- Pivot on which a drone's rotor arm folds by hand, through about 105 degrees, several times a day.
- It passes through a moulded plastic fork with two flat outer seats, 34 mm apart and 10 mm across. Between them lie the two ears of the arm, 3.8 mm thick at the pin.
- All holes are 5.1 mm.
- An M4 locknut, 5 mm high, goes on from below. Tightening it sets how stiffly the arm swings, so it must still be able to draw the seats together a little.
- In flight a separate lock draws the arm outward against the pin with about 400 N.
- Exposed to rain, fertiliser and crop chemicals.
- The arm must come off with ordinary hand tools.
- 80,000 a year.

Strength is no problem: 400 N over two shear planes of 19 mm² is about 10 MPa. Corrosion, fit and price decide. Stainless steel 304 stands the chemicals and heads well cold, and at 80,000 a year heading with a rolled thread wastes almost no metal.

The shank is 4.96 mm, for an easy turning fit in 5.1 mm holes. It presses on the ears with 400 / (2 x 3.8 x 4.96) = 11 MPa, which moulded plastic can bear.

The head is 8.5 mm across, so it stays on the 10 mm seat, and has a 3 mm hexagon socket. The shank ends 31.3 mm below the head, and the M4 thread begins at 33 mm. The nut's seat lies at 34 mm, so the nut has 1 mm left to tighten the hinge before it runs out of thread. The tip stands 1.6 mm beyond the nut, which engages its locking ring fully.

CAD program (CadQuery, mm):

```python
"""Hinge pin."""

import math
import cadquery as cq

PIN_D = 5
PIN_SEAT = 17
PIN_PLAY, PIN_HEAD, PIN_SOCKET, PIN_THREAD_L, PIN_RUN_OUT = 0.04, (8.5, 3), (3, 2), 9.3, 1.7
PIN_SHANK = 2 * PIN_SEAT - PIN_RUN_OUT - 1  # the nut has 1 mm of thread left to set the hinge's friction

r, head, tip = (PIN_D - PIN_PLAY) / 2, PIN_HEAD[0] / 2, -PIN_SHANK - PIN_THREAD_L

pin = (
    cq.Workplane("XZ")
    .polyline([
        (0, tip),
        (1.6, tip),
        (2, tip + 0.5),
        (2, -PIN_SHANK - PIN_RUN_OUT),
        (1.8, -PIN_SHANK - PIN_RUN_OUT),
        (1.8, -PIN_SHANK - 0.9),
        (r, -PIN_SHANK),
        (r, 0),
        (head, 0),
        (head, PIN_HEAD[1] - 0.6),
        (head - 0.6, PIN_HEAD[1]),
        (0, PIN_HEAD[1]),
    ])
    .close()
    .revolve(360, (0, 0), (0, 1))
)

hex_socket = (
    cq.Workplane("XY")
    .workplane(offset=PIN_HEAD[1])
    .polygon(6, PIN_SOCKET[0] / math.cos(math.radians(30)))
    .extrude(-PIN_SOCKET[1])
)

result = pin.cut(hex_socket)
```
